- Holds a cable's sealed plug in the neck of a pool cleaner's pump, takes the pull on the cable, and guards the cable where it bends.
- Datum: the flat crown of the cover, 40 mm across; up is positive.
- The neck rises through the crown to 21.5 mm. It has an M20 x 1.5 outside thread all the way.
- The plug stands on the neck. It is 18 mm across up to 28 mm, then tapers to 13.2 mm at 33 mm. This taper takes the pull.
- Above it runs the cable, 11 mm across. The plug's moulded tail, 12.5 mm across, ends at 41.5 mm.
- Pull: 185 N, when the cleaner is hauled out full of water. The cable may also be pulled sideways.
- It must come off for a change of cable, by hand or spanner.
- Sun and pool water. Make 20,000 a year.

One piece can do all three jobs: a nut below, an inner cone in the middle and a flexible tube on top. The cone seats on the plug's taper and passes 185 N to 21 mm of M20 thread, where the shear is only about 0.3 MPa.

The outside starts at 39 mm across on the crown and curves in to 22 mm at a height of 34 mm. A ring-shaped hollow separates it from the threaded tube, so both walls stay between 1.5 and 3.3 mm and cool more evenly. Two flats take a spanner.

Above, the tube runs to 70 mm. Seven grooves, with slots offset to alternate sides, let it bend gradually with the cable. In PA6 the tube would be far too stiff for that: even soaked, at about 700 MPa, it would tilt only some 3° under 185 N sideways at its mouth. So the tube above 34 mm is a soft elastomer (TPE) of about 85 Shore A, moulded onto the nut; at some 20 MPa, 20 N bends it about 11°. Its mouth has a 3 mm radius from the bore to the top. A straight flare, 1.5 mm wide and 3 mm deep, would meet the flat top at a sharp edge that turns 63°, which can cut the jacket when the cable is pulled sideways.

PA6 is tough, but it does not suit the nut either. Soaked, it swells by about 2.5%, which is 0.5 mm over 21 mm of thread, a third of the pitch. The neck is glass-filled PBT and hardly swells, so a PA6 nut may bind on it. Chlorine and sun also make PA6 brittle. The nut is therefore UV-stabilised polypropylene, which takes up hardly any water, resists pool chlorine and bonds to a UV-stabilised TPE based on SEBS. The sleeve is injection moulded, first the nut and then the tube: two halves form the outside and the slots, a long core the bore and a short one the mouth. The thread is tapped afterwards. The bond makes nut and tube one piece, so the model below is a single body; the material changes at 34 mm.

The part in build123d (millimetres):

```python
"""Cable sleeve. Bend relief and coupling nut: its inner cone holds the cable's plug in the motor's neck."""

from build123d import *

NECK_D = 20
NECK_PITCH = 1.5
SLEEVE_BORE = 12.5
SLEEVE_THREAD = 24
CONE_R, CONE_H, RELIEF_R, SLEEVE_H, RIBS, RIB_PITCH = 19.5, 34, 10.5, 70, 7, 4.5
MOUTH_R = 3  # from the bore to the top, so that no edge cuts the cable
ENDS = [Rot(0, 0, 0), Rot(0, 0, 180)]  # what comes twice is turned half round


def slab(x0, x1, y0, y1, z0, z1):
    return Solid.make_box(x1 - x0, y1 - y0, z1 - z0, Plane((x0, y0, z0)))


def turned(*points):
    """A solid of revolution about z through (radius, z) points."""
    return Solid.revolve(Face(Wire.make_polygon([(r, 0, z) for r, z in points])), 360, Axis.Z)


bore, tapped = SLEEVE_BORE / 2, (NECK_D - NECK_PITCH) / 2
with BuildPart() as sleeve:
    with BuildSketch(Plane.XZ):
        with BuildLine():
            ThreePointArc((CONE_R, 0), (17.4, 18), (RELIEF_R + 0.5, CONE_H))
            Polyline((RELIEF_R + 0.5, CONE_H), (RELIEF_R, CONE_H + 1), (RELIEF_R - 0.5, SLEEVE_H - 4), (RELIEF_R + 1, SLEEVE_H - 2), (RELIEF_R + 1, SLEEVE_H - 0.6),
                     (RELIEF_R + 0.4, SLEEVE_H), (bore + MOUTH_R, SLEEVE_H))
            TangentArc((bore + MOUTH_R, SLEEVE_H), (bore, SLEEVE_H - MOUTH_R), tangent=(-1, 0))
            Polyline((bore, SLEEVE_H - MOUTH_R), (bore + 0.35, CONE_H - 1), (tapped, CONE_H - 6.5), (tapped, SLEEVE_THREAD), (NECK_D / 2, SLEEVE_THREAD), (NECK_D / 2, 0.6),
                     (NECK_D / 2 + 0.6, 0), (NECK_D / 2 + 2.3, 0), (NECK_D / 2 + 2.55, 25), (NECK_D / 2 + 3.6, 25), (CONE_R - 4.1, 12), (CONE_R - 2.5, 0), (CONE_R, 0))
        make_face()
    revolve(axis=Axis.Z)
    for k in range(RIBS):
        z = CONE_H + 1 + k * RIB_PITCH
        add(turned((RELIEF_R - 1.8, z + 0.2), (RELIEF_R + 1, z), (RELIEF_R + 1, z + 1.9), (RELIEF_R - 1.8, z + 1.7)), mode=Mode.SUBTRACT)
        side = 1 if k % 2 else -1
        add(slab(-3 + 2.5 * side, 3 + 2.5 * side, -12, 12, z + 0.2, z + 1.7), mode=Mode.SUBTRACT)
    for turn in ENDS:  # spanner flats
        add(turn * slab(-15, 15, 16.8, 25, 13, 30), mode=Mode.SUBTRACT)

# Up to CONE_H it is the nut, of UV-stabilised PP; above, the tube, of UV-stabilised TPE (SEBS) of about 85 Shore A, moulded onto it
result = sleeve.solid()
```
